- One of 15 equal windings in a ring, cast in a resin disc between two turning magnet rings. Three carry the outgoing leads and end differently; this is the type for the other 12, so 7,200 a year.
- Datum: the machine's axis and the disc's middle plane. Each coil has a 24° sector, inside radius 148 mm and 6 mm either side of the plane.
- Magnets: 20 poles, radius 75 to 143 mm, about 0.58 T peak, 300 rpm, 50 Hz.
- Five coils in series must give about 62 V, and at most 1.1 ohm hot.
- Current: 6 A continuous, about 70 A for seconds when braking.
- The outgoing end is soldered to the beginning of the coil 72° further round. Joints and crossings lie inside the ring of coils, but outside radius 50 mm, where drive bushes stand. Two other phases cross there too.

The voltage sets the turns. I estimate 0.70 mWb a turn, still to be tested, so five coils of 80 turns give 4.44 × 50 × 400 × 0.0007 = 62 V.

Eight rows of ten layers in 1.4 mm enamelled wire, 1.48 mm over the enamel, fill 11.84 × 14.8 mm. That suits the 12 mm depth and a 15 mm leg. At 6 A the wire carries 3.9 A/mm².

The wedge shape follows the sector and leaves 2 mm between neighbours. Its eye has rounded corners, so the wire bends easily on the former.

Winding starts from the middle of the wire, in two halves of four rows. Both ends then come out at the nose, and neither crosses a face and costs thickness. The finish, in 2 mm sleeving, moves outward by 4.2 mm at each coil it passes. Phases therefore stay about 2 mm apart, and it lands on the third coil's start for an 8 mm lap.

CAD program (build123d, mm):

```python
"""Coil. Its finish passes over the finishes of two coils, and lies on the start of the third, to which it is soldered."""

from math import asin, degrees, radians, sin
from build123d import *

COILS, COIL_R, COIL_T, COIL_LEG, COIL_GAP, EYE_CORNER = 15, 146.5, 12, 15, 2, 2
END_D, END_Y, END_Z, END_BEND = 2, 3, 1, 2  # a coil's own ends in glass sleeving: the start at -y and +z, the finish opposite
ROOT_R, LAP_R, LAP_L, LAP_SUNK = 71, 66, 12, 0.03  # the ends leave the nose, and are joined clear of the turns
LANE = 4.2  # a finish moves outward by one lane at each nose that it passes
COIL_PITCH = 360 / COILS


def coil_outline(build):
    """The wedge that the winding fills at this build; 0 gives the eye."""
    half_angle = radians(COIL_PITCH / 2)
    inset, radius = COIL_LEG + EYE_CORNER + COIL_GAP / 2, COIL_R - COIL_LEG - EYE_CORNER
    apex, corner = (inset / sin(half_angle), 0), degrees(half_angle - asin(inset / radius))
    with BuildSketch() as outline:
        with BuildLine():
            arc = CenterArc((0, 0), radius, -corner, 2 * corner)
            Polyline(arc @ 1, apex, arc @ 0)
        make_face()
        offset(amount=EYE_CORNER + build)
    return outline.sketch


def about_axis(angle, *point):
    return Vector(*point).rotate(Axis.Z, angle)


def wound_coil(*finish):
    """Wound outward from the middle of its wire, as two halves of four rows, so that both ends lie outside and none crosses a face."""
    outline = coil_outline(COIL_LEG) - coil_outline(0)  # the room that the turns fill
    start = [(ROOT_R, -END_Y, END_Z), (LAP_R, -END_Y, END_Z), (LAP_R, -END_Y - LAP_L, END_Z)]
    with BuildPart() as body:
        extrude(outline, amount=COIL_T / 2, both=True)
        for end in (start, [(ROOT_R, END_Y, -END_Z), *finish]):
            with BuildLine() as path:
                FilletPolyline(*end, radius=END_BEND)
            with BuildSketch(Plane(end[0], z_dir=(1, 0, 0))):
                Circle(END_D / 2)
            sweep(path=path.wire())
    return body.part


level = END_Z + END_D - LAP_SUNK
passing = [about_axis(n * COIL_PITCH, LAP_R - (3 - n) * LANE, 0, level) for n in (1, 2)]
lap = [about_axis(3 * COIL_PITCH, LAP_R, -END_Y - back, level) for back in (LAP_L + END_BEND, 2 * END_BEND)]

result = wound_coil((LAP_R - 3 * LANE, END_Y, -END_Z), *passing, *lap)
```
